- Guides a wheel's wires up through the hollow motor shaft of its steering drive and keeps them off that shaft.
- Heights count from the underside of the bracket that carries this part; the steering axis is the centre.
- Bracket: 12.7 mm hole, M3 threads 11 mm to either side.
- Motor shaft: bore 13.5 mm from 21 to 52 mm up, turning at up to 2,000 rpm.
- Circuit board: 13 mm hole from 54 to 55.6 mm up; it may steady the top.
- Wires: two of 2.2 and two of 1.8 mm, side by side 9 mm wide. They twist 90° each way.
- Below, their common 6 mm jacket must leave sideways, square to the line of the M3 threads, and be sealed in.
- The tyre's top is 30 mm below the bracket; keep 10 clear of it.
- Damp and dirt from below. 240 a year.

The bores leave little choice of diameter. The wires need 9 mm and the spinning shaft leaves 13.5, but the whole tube goes in through the bracket's 12.7 mm hole. Sintering can add 0.3 mm to the diameter and paint another 0.1, so a tube of 12.5 mm could come out at 12.9 and not go in. I take 9.5 inside and 12.2 outside, which is 12.6 at most when painted: a 1.35 mm wall with 0.65 mm of air to the shaft.

The tube rises 55 mm and ends inside the board's hole, with 0.4 mm round it. That steadies the top of a slender tube, and the wires never meet the shaft's edge. A 0.4 mm chamfer breaks the top edges.

Below the bracket it bends through 90° on a 9 mm radius into a short spout, where the jacket is potted. The spout's lowest point is 15 mm under the bracket, still 15 above the tyre. A flange of 30 by 16 mm, 3 thick, takes the two M3 screws. Dry, its joint would let damp past the tube into the drive, so it is bedded in liquid gasket all round the hole.

A bent bore with a flange would need two joined pieces if turned. Sintered in PA12 it is one piece, insulating and without tooling. Paint seals its pores.

CAD program (CadQuery, mm):

```python
"""Core sleeve. It keeps the wires off the motor shaft, and its top runs in the circuit board's hole. The wires' jacket is potted into its spout, and its flange is bedded in liquid gasket.

Z counts from the floor: the underside of the bracket is at z = 330.
"""

import cadquery as cq

CLEARANCE = {3: 3.4, 4: 4.5, 5: 5.5, 6: 6.6, 8: 9.0}

UPRIGHT_TOP = 346
UPRIGHT_PLATE = 16
STEER_DRIVER_Z = (384, 385.6)
CORE_SLEEVE, CORE_FLANGE, CORE_SCREWS = (9.5, 12.2), (30, 16, 3), [(0, 11), (0, -11)]  # bore and outside, which sintering and paint can bring to 12.6; the bracket's hole is 12.7
CORE_BEND = 9
SPOUT_X = -17
UPRIGHT_UNDER = UPRIGHT_TOP - UPRIGHT_PLATE

SPOUT_Z, SLEEVE_TOP = UPRIGHT_UNDER - CORE_BEND, STEER_DRIVER_Z[0] + 1

middle = (
    cq.Workplane("XZ")
    .moveTo(0, SLEEVE_TOP)
    .lineTo(0, SPOUT_Z + CORE_BEND)
    .tangentArcPoint((-CORE_BEND, SPOUT_Z), relative=False)
    .lineTo(SPOUT_X, SPOUT_Z)
    .wire()
)


def rod_along_middle(d):
    return cq.Workplane("XY", origin=(0, 0, SLEEVE_TOP)).circle(d / 2).sweep(middle)


bore, outside = CORE_SLEEVE
flange_under = cq.Workplane("XY", origin=(0, 0, UPRIGHT_UNDER - CORE_FLANGE[2]))
core_holes = flange_under.pushPoints(CORE_SCREWS).circle(CLEARANCE[3] / 2).extrude(CORE_FLANGE[2])

sleeve = (
    cq.Workplane("XY", origin=(0, 0, UPRIGHT_UNDER))
    .slot2D(*CORE_FLANGE[:2], angle=90)
    .extrude(-CORE_FLANGE[2])
    .union(rod_along_middle(outside))
    .cut(rod_along_middle(bore))
    .faces(">Z")
    .edges()
    .chamfer(0.4)
    .cut(core_holes)
)

result = sleeve
```
